- Collects the earth leads of a transformer station inside its front wall, and offers an earth connection at two slots in that wall.
- Datum: midway between the slots; x along the wall, y inward from its outer face, z up from the floor.
- Slots: 10 wide, 36 high, at x ±410, z 46. Behind each, at y 40, must lie a conductor with a place for an M10 bolt.
- It is carried by two steel lugs with M10 threads at x ±300, z 46; their front faces are at y 200.
- Three leads arrive, two of 185 mm² and one of 120 mm², with M10 cable lugs. Allow two spare places.
- A door bracket stands at y 33 to 43, starting 7 mm from each slot's middle toward the centre.
- Fault current: 24 kA for 1 s.
- Damp outside air. 150 a year.

For one second of 24 kA the smallest section counts, and that is beside a bolt hole. A copper bar 30 × 10 mm keeps 19 × 10 = 190 mm² there, so 126 A/mm². Bare copper stands about 159 A/mm² for a second before it reaches 200 °C.

The bar is a U on edge. Its long side lies against the two lugs, and its legs run 160 mm forward to end behind the slots. On edge, a leg is only 10 mm thick across the slot, which leaves 2 mm to the door bracket. Each leg has an 11 mm hole 15 mm from its end.

Five M10 threads, 100 mm apart, take the leads. They are cut through the full 10 mm of copper, so a lead is fitted with one spanner and no loose nut. The bar is laser-cut and bent flatwise round a 12 mm inside radius. It stays bare copper, so the faces under the cable lugs are cleaned and greased against the damp air.

The model, in build123d:

```python
"""Main earth bar."""

from functools import cache
from build123d import *

PX = (1, 0, 0)
NY = (0, -1, 0)
BOTH = (-1, 1)
CLEAR = {3: 3.4, 4: 4.5, 5: 5.5, 6: 6.6, 8: 9, 10: 11, 12: 13.5, 16: 17.5}
RAIL_GAUGE = 820
SHEET = 2
MAIN_T = 10
MAIN_R = 12
MV_BAR_W = 30
BAR_END = 15
EARTH_BAR_Y = (-1560, -1400)
EARTH_LUG_X = 300


def folded(path, t=SHEET, plane=Plane.XY, r=None):
    """Section of a bent sheet along its middle line; the inside radius is one thickness, unless given for all or as a corner's third number."""
    line, radii = [Vector(*p[:2]) for p in path], [p[2] if len(p) > 2 else r or t for p in path]
    ways = [(b - a).normalized() for a, b in zip(line, line[1:])]
    left, right, corners = [], [], []
    for p, inside, a, b in zip(line, radii, [ways[0], *ways], [*ways, ways[-1]]):
        mitre = Vector(-a.Y - b.Y, a.X + b.X) * (t / 2 / (1 + a.dot(b)))
        left.append(p + mitre)
        right.append(p - mitre)
        if abs(turn := a.cross(b).Z) > 1e-6:
            corners += [(left[-1], inside + t * (turn < 0)), (right[-1], inside + t * (turn > 0))]
    with BuildSketch(plane) as section:
        Polygon(*[(p.X, p.Y) for p in right + left[::-1]], align=None)
        for corner, radius in corners:
            fillet(section.vertices().sort_by_distance(corner)[0], radius)
    return section.sketch


def bosses(d, points, along, length, mode=Mode.ADD):
    """Round features that start at the points."""
    with Locations(*[Plane(p, z_dir=along) for p in points]):
        Cylinder(d / 2, length, align=(Align.CENTER, Align.CENTER, Align.MIN), mode=mode)


def holes(d, points, along, depth):
    bosses(d, points, along, depth, Mode.SUBTRACT)


def at_y(y, points):
    return [(x, y, z) for x, z in points]


def pair(x, z, reach):
    return [(x + s * reach, z) for s in BOTH]


def span(limits):
    return limits[1] - limits[0]


@cache
def make_main_earth_bar():
    """Tapped for the earth leads; its ends lie behind the slots in the wall.
    The origin is midway between the slots, on the lugs' front faces and at half the bar's height: y 200, z 46 from the brief's datum."""
    x, reach, m = RAIL_GAUGE / 2, span(EARTH_BAR_Y), -MAIN_T / 2
    with BuildPart() as part:
        extrude(folded([(-x, -reach), (-x, m), (x, m), (x, -reach)], MAIN_T, r=MAIN_R), amount=MV_BAR_W / 2, both=True)
        holes(CLEAR[10], at_y(0, pair(0, 0, EARTH_LUG_X)), NY, MAIN_T)
        holes(10, [(k * EARTH_LUG_X / 3, 0, 0) for k in range(-2, 3)], NY, MAIN_T)
        holes(CLEAR[10], [(-RAIL_GAUGE, BAR_END - reach, 0)], PX, 2 * RAIL_GAUGE)
    return part.part


result = make_main_earth_bar()
```
